A porous filter tube stands upright on a steel body, and gas passes outward through its wall. This cover encloses the tube and leads the cleaned gas back down.

Requirements, with heights from the body's ledge:
- the ledge is 20 mm in diameter, with a spigot 17.95 mm wide and 1.5 mm high;
- the filter tube is 9 mm across and reaches 44.5 mm; it may not be touched;
- gas leaves through a 3 mm hole in the spigot, 6.6 mm off centre;
- pressure up to 10.3 bar, full vacuum during purging;
- the cover is never opened again, and the joint must hold helium;
- surfaces as clean as the rest of the gas path, with no rubber;
- space available: 28 mm across, 80 mm high;
- 1,000 a year.

Since the joint is permanent and must hold helium, I weld it. The can is therefore 316L like the body, and its 20 mm outside matches the ledge, so the seam lies on a smooth cylinder. An 18 mm bore drops over the spigot, which centres the can for welding; a 0.2 mm bevel helps it on.

That leaves a 1 mm wall. At 10.3 bar the hoop stress is 1.03 × 9 / 1 = 9.3 MPa, far below what the steel bears. The closed end is 3 mm thick, with a 3 mm radius outside.

The bore is 48.5 mm deep, so the filter tube has 4 mm free above it and 4.5 mm all round for the gas to come down. The can is turned and bored from solid bar, which leaves one seam instead of two, then electropolished.

The part in FreeCAD (millimetres):

```python
"""Filter can."""

import FreeCAD as App
import Part
from FreeCAD import Vector

PLAY = 0.2
CAN_D = 20
CAN_H = 51.5
CAN_R = 3
CAN_BORE = 18
CAN_TOP = 3


def circles(piece, *places):
    """The round edges at these diameters and heights."""
    return [e for e in piece.Edges if isinstance(e.Curve, Part.Circle) for d, z in places
            if abs(e.Curve.Radius - d / 2) < 1e-4 and (e.Curve.Center - Vector(0, 0, z)).Length < 1e-4]


can = Part.makeCylinder(CAN_D / 2, CAN_H)
can = can.makeFillet(CAN_R, circles(can, (CAN_D, CAN_H)))
can = can.cut(Part.makeCylinder(CAN_BORE / 2, CAN_H - CAN_TOP))
can = can.makeChamfer(PLAY, circles(can, (CAN_BORE, 0)))

result = can
Part.show(result)
```
